- Spring contact for pins 1, 4 and 7 of an RJ45 jack: 1.44 million a year, 750 matings, 1.5 A.
- Datum: its board hole x, panel face y, board top z (mm).
- Board: 1.6 thick, 0.9 hole at x 0, y 15.
- Plastic carrier on the board: 1.5 thick, slot 0.66 × 0.5 around the same place.
- The plug presses down on it at x 1.016, in front of y 8.5. IEC 60603-7 wants at least 0.98 N, at 13 to 24 degrees.
- A groove 0.65 wide at y 2.7–3.8 guides its tip below z 3.1. A bar stops it from above at y 9, z 4.7.
- To cancel crosstalk it must cross its partner behind y 10. The partner is 0.5 thick, lies at z 4.5 from y 9.2 to 17, and changes from x 0 in front to x 1.016 behind.
- Free height above: to z 9.5.

The partner lies low, so this contact goes over it. It is spring-temper phosphor bronze, 0.5 mm, from a high-speed die, with 1.27 µm of gold where the plug rubs.

- **Path:** up from the board to z 6.9, forward to y 12.8, then down at 34 degrees to y 9.2. The steep part lifts it clear while it steps 1.016 sideways, between y 12.3 and 10.3.
- **Arm:** 0.5 wide, at 16 degrees to its tip at y 3. A plug bends it steeper, inside the allowed range. It is formed 3 degrees higher, so the bar preloads it. I estimate 1.0 to 2.4 N, to be tested.
- **Bends:** 1 mm inside radius, twice the thickness, for this hard strip.
- **Tail:** the heel, 0.7 wide, bites the carrier with 0.1 barbs. Below it a pointed 0.4 pin finds the hole.
- **Current:** 22 mm at no less than 0.2 mm² is under 16 milliohms, or 36 mW at 1.5 A.

CAD program (CadQuery, mm):

```python
"""Short contact."""

from math import radians, tan
import cadquery as cq

BOARD_T = 1.6
TAIL, POINT = BOARD_T + 0.7, 0.5  # of what is soldered through the board
JACK_H = 13.4
JACK_D = 18.5
CONTACT_PITCH, CONTACT_W = 1.016, 0.5  # IEC 60603-7
CONTACT_T, CONTACT_R, HEEL_W, PIN_W = 0.5, 1, 0.7, 0.4
ARM_TIP, ARM_SLOPE, KINK_Y, KINK_Z = 3, 16, 9.2, 4.5  # a plug bends the arm steeper, within the 13 to 24 degrees of IEC 60603-7
CROSSING, CROWN_Y = (10.3, 12.3), 12.8
SHORT = (15, -1, 34)
BITE, BITE_Z = 0.1, (0.15, 0.6)  # how far the heel's barbs stand out, and between which heights


def mirrored(points):
    """A line that is symmetric about x = 0, from its right half."""
    return [(-x, *rest) for x, *rest in reversed(points)] + points


def barb(width):
    """The barb on the right edge of a tail, from the top down."""
    return [(width / 2, BITE_Z[1]), (width / 2 + BITE, BITE_Z[1]), (width / 2, BITE_Z[0])]


def point(width):
    """The point on the right edge of a tail."""
    return [(width / 2, POINT - TAIL), (width / 4, -TAIL)]


def on_arm(y):
    return KINK_Z + (y - KINK_Y) * tan(radians(ARM_SLOPE))


def contact_line(row, slope):
    """Up from the board, forward over the heel and down to the groove as the spring arm."""
    top = KINK_Z + (CROWN_Y - KINK_Y) * tan(radians(slope))
    crown = [(CROWN_Y, top)] if slope else []
    return [(row, -TAIL), (row, top), *crown, (KINK_Y, KINK_Z), (ARM_TIP, on_arm(ARM_TIP))]


def contact_edge(step, side):
    """One edge of a contact, as (x, y) from its tail's line: the heel narrows and steps aside to the arm."""
    return [(side * HEEL_W / 2, CROSSING[1]), (side * CONTACT_W / 2 - step * CONTACT_PITCH, CROSSING[0])]


CONTACT_TAIL = [*barb(HEEL_W), (HEEL_W / 2, 0), (PIN_W / 2, 0), *point(PIN_W)]


def bent(plane, line, thickness, radius):
    """The section of a bent strip, from its middle line and the inside radius of its bends."""
    points = [cq.Vector(*p) for p in line]
    legs = [(b - a).normalized() for a, b in zip(points, points[1:])]

    def side(offset):
        """One side of the strip: its start, the two ends of each bend, and its end."""
        shifts = [cq.Vector(-leg.y, leg.x) * offset for leg in legs]
        edge = [points[0] + shifts[0]]
        for i, corner in enumerate(points[1:-1]):
            reach = (radius + thickness / 2) * tan(legs[i].getAngle(legs[i + 1]) / 2)
            edge.append(corner - legs[i] * reach + shifts[i])
            edge.append(corner + legs[i + 1] * reach + shifts[i + 1])
        return edge + [points[-1] + shifts[-1]]

    def draw(section, edge):
        for start, end in zip(edge[1:-1:2], edge[2:-1:2]):
            section = section.lineTo(start.x, start.y).tangentArcPoint(end, relative=False)
        return section.lineTo(edge[-1].x, edge[-1].y)

    there, back = side(thickness / 2), side(-thickness / 2)[::-1]
    section = draw(cq.Workplane(plane).moveTo(there[0].x, there[0].y), there)
    return draw(section.lineTo(back[0].x, back[0].y), back).close()


def contact(row, step, slope):
    right, left = ([(edge[0][0], JACK_D), *edge, (edge[1][0], 0)] for edge in (contact_edge(step, 1), contact_edge(step, -1)))
    strip = bent("YZ", contact_line(row, slope), CONTACT_T, CONTACT_R).extrude(2 * CONTACT_PITCH, both=True)
    outline = (
        cq.Workplane("XY", origin=(0, 0, BITE_Z[1]))
        .polyline(left + right[::-1])
        .close()
        .extrude(JACK_H)
    )
    tail = (
        cq.Workplane("XZ", origin=(0, row, 0))
        .polyline(mirrored(CONTACT_TAIL[1:]))
        .close()
        .extrude(CONTACT_T / 2, both=True)
    )
    return strip.intersect(outline).union(tail)


result = contact(*SHORT)
```
